- Origin: where a tilt axis crosses the mounting face of a vertical rail carriage; x toward the tilting cradle, y back, z up.
- Job: joins the carriage to the cradle's bearings and tilt motor.
- Carriage at x 0: four M3 threads round (y 40, z -26), 15 mm apart along y and 10 mm along z.
- Shaft: 8 mm, in two bearings 8 × 16 × 5. The cradle begins at x 18.
- Motor: NEMA 11, shaft 20 mm long, 48.3 mm below the axis. Its pulley starts at x -2, with the set screw at x -14.5.
- Screws M3: a capping sled's pins at (-11.5, 11) and (-11.5, -14); sensors at (22, 0) and (50, -3), with 2 mm pegs at (12, 0) and (50, 7).
- Loads: 0.18 N m about the axis, 50 N vertically.
- 400 a year.

Bearings, motor and carriage must keep their places to each other, so one milled plate of aluminium 6061-T6 holds all three. Two bearings side by side take 10 mm, and a 2 mm shoulder behind them makes the plate 12 mm thick. That leaves 6 mm to the cradle.

The motor can't sit on the full thickness: its shaft would then end at x -8 and miss the pulley's set screw at x -14.5. A recess leaves a 4 mm web, and the shaft reaches x -16.

The plate is a narrow column for axis and motor, with a wing to the rear for the carriage. Loads are small, so the outline follows the interfaces closely and saves weight on the hoist. Sensor and sled threads go right through. All bores run along x.

The model, in build123d:

```python
"""Tilt plate. From the tilt axis: two bearings, the motor's recess below, the hoist carriage behind.

Here the mounting face lies at x -36, not at x 0 as in the brief; y and z are the same.
"""

import math
from build123d import *

CLEAR = {2.5: 2.9, 3: 3.4, 4: 4.5, 5: 5.5, 6: 6.6}
PRESS = 0.01
LEAD_IN = 0.4  # chamfer of seats and shaft ends
STEPPERS = {17: (42.3, 31, 3, 4.5, 24), 11: (28.2, 23, 2.5, 2.5, 20)}  # NEMA size: flange, hole pitch, thread, its depth, shaft length
PILOT_D = 22
RAILS = {9: (6.5, 20, 10, 2, 20, 29, 10, 15, 3, 3), 12: (8, 25, 13, 3, 27, 35, 15, 20, 3.5, 3.5), 15: (10, 40, 16, 4, 32, 42, 20, 25, 5.5, 4)}
PEG_D = 2
PEG_REACH = 10
AXIS_Y = 252
RAIL_Y = 292
Z_CARRIAGE = -26
TILT_PLATE_X, TILT_CENTRES, MOTOR_WEB = (-36, -24), 48.3, 4
TILT_SENSOR, HOIST_SENSOR = (22, 0), (50, -3)
SLED_PINS = ((-11.5, 11), (-11.5, -14))


def tan(angle):
    return math.tan(math.radians(angle))


def sin(angle):
    return math.sin(math.radians(angle))


X, Y, Z = Vector(1, 0, 0), Vector(0, 1, 0), Vector(0, 0, 1)


def yz(x=0):
    return Plane.YZ.offset(x)


def outline(*corners):
    """A closed sketch through corners (u, v) or (u, v, radius)."""
    area = sum(a[0] * b[1] - a[1] * b[0] for a, b in zip(corners, corners[1:] + corners[:1]))
    corners = corners if area > 0 else corners[::-1]
    points, ends, edges = [Vector(*c[:2]) for c in corners], [], []
    for k, (corner, point) in enumerate(zip(corners, points)):
        radius = corner[2] if len(corner) > 2 else 0
        back, on = (points[k - 1] - point).normalized(), (points[(k + 1) % len(points)] - point).normalized()
        half = back.get_angle(on) / 2
        reach = radius / tan(half) if radius else 0
        ends.append((point + back * reach, point + on * reach))
        if radius:
            edges.append(Edge.make_three_point_arc(ends[-1][0], point + (back + on).normalized() * (radius / sin(half) - radius), ends[-1][1]))
    edges += [Edge.make_line(a[1], b[0]) for a, b in zip(ends, ends[1:] + ends[:1]) if (a[1] - b[0]).length > 1e-6]
    face = Face(Wire(edges))
    return face if face.normal_at().Z > 0 else -face


def rect(u0, u1, v0, v1, radius=0):
    return outline((u0, v0, radius), (u1, v0, radius), (u1, v1, radius), (u0, v1, radius))


def prism(plane, sketch, amount, taper=0):
    """The sketch, laid on the plane and drawn along its normal; a positive taper narrows it."""
    face = plane * sketch
    if not taper:
        return Solid.extrude(face, plane.z_dir * amount)
    solid = Solid.extrude(face, plane.z_dir * amount)
    sides = [f for f in solid.faces() if abs(f.normal_at().dot(plane.z_dir)) < 0.5]
    return solid.draft(sides, plane if amount > 0 else plane.reverse(), taper)


def rod(at, way, d, length):
    return Solid.make_cylinder(d / 2, length, Plane(at, z_dir=way))


def cone(at, way, d0, d1, length):
    return Solid.make_cone(d0 / 2, d1 / 2, length, Plane(at, z_dir=way))


def cut(*solids):
    add(list(solids), mode=Mode.SUBTRACT)


def holes(points, way, d, depth):
    """Plain holes, from each point along way."""
    cut(*[rod(p, way, d, depth) for p in points])


def slots(points, way, along, d, play, depth):
    """Holes that let a screw shift by play to each side."""
    cut(*[prism(Plane(Vector(p), x_dir=along, z_dir=way), rect(-d / 2 - play, d / 2 + play, -d / 2, d / 2, d / 2), depth) for p in points])


def bearing_seat(mouth, way, d, depth):
    """A press seat with its lead-in, down to a shoulder for the outer ring."""
    cut(rod(mouth, way, d - PRESS, depth), cone(mouth, way, d - PRESS + 2 * LEAD_IN, d - PRESS, LEAD_IN))


def sensor_holes(point, along, way, depth):
    """The thread for a reflex sensor's screw, and the hole for its peg."""
    holes([point], way, 3, depth)
    holes([Vector(point) + along * PEG_REACH], way, PEG_D + 0.1, depth)


def pattern(centre, *pairs):
    """Points about a centre, to both sides along each (direction, distance between them)."""
    points = [Vector(centre)]
    for way, distance in pairs:
        points = [p + way * (side * distance / 2) for p in points for side in (-1, 1)]
    return points


def stepper_holes(size, centre=(0, 0, 0), a=X, b=Y):
    return pattern(centre, (a, STEPPERS[size][1]), (b, STEPPERS[size][1]))


def stepper_seat(size, centre, a, b, way, depth, play=0):
    """Pilot bore and screw holes of a NEMA flange; with play, slots along a for setting a belt's tension."""
    clear = CLEAR[STEPPERS[size][2]]
    for points, d in (([centre], PILOT_D + 0.3), (stepper_holes(size, centre, a, b), clear)):
        slots(points, way, a, max(d, depth), play, depth) if play else holes(points, way, d, depth)


def carriage_holes(size, centre, along, across):
    return pattern(centre, (along, RAILS[size][6]), (across, RAILS[size][7]))


def across(points, x=0):
    return [Vector(x, *p) for p in points]


HOIST_Y = RAIL_Y - AXIS_Y
HOIST_SCREWS = carriage_holes(9, (0, HOIST_Y, Z_CARRIAGE), Z, Y)
TILT_FRONT = -16


def on_x(x, points):
    return [Vector(x, p.Y, p.Z) for p in points]


(x0, x1), low = TILT_PLATE_X, -TILT_CENTRES - 15
with BuildPart() as plate:
    add(prism(yz(x0), outline((TILT_FRONT, low, 2), (16, low, 2), (16, -44, 6), (56, -44, 3), (56, 11, 3), (16, 11, 6), (11, 16, 4), (TILT_FRONT, 16, 3)), x1 - x0))
    cut(prism(yz(x0 + MOTOR_WEB), rect(-30, 21, -90, -TILT_CENTRES + 15, 6), 10))
    bearing_seat((x1, 0, 0), -X, 16, 10)  # two bearings 688
    holes([(x1, 0, 0)], -X, 14, 12)
    stepper_seat(11, (x0, 0, -TILT_CENTRES), Y, Z, X, MOTOR_WEB)
    holes(on_x(x0, HOIST_SCREWS), X, CLEAR[3], 12)
    sensor_holes((x0, *TILT_SENSOR), -Y, X, 12)
    sensor_holes((x0, *HOIST_SENSOR), Z, X, 12)
    holes(across(SLED_PINS, x0), X, 3, 12)

result = plate.part
```
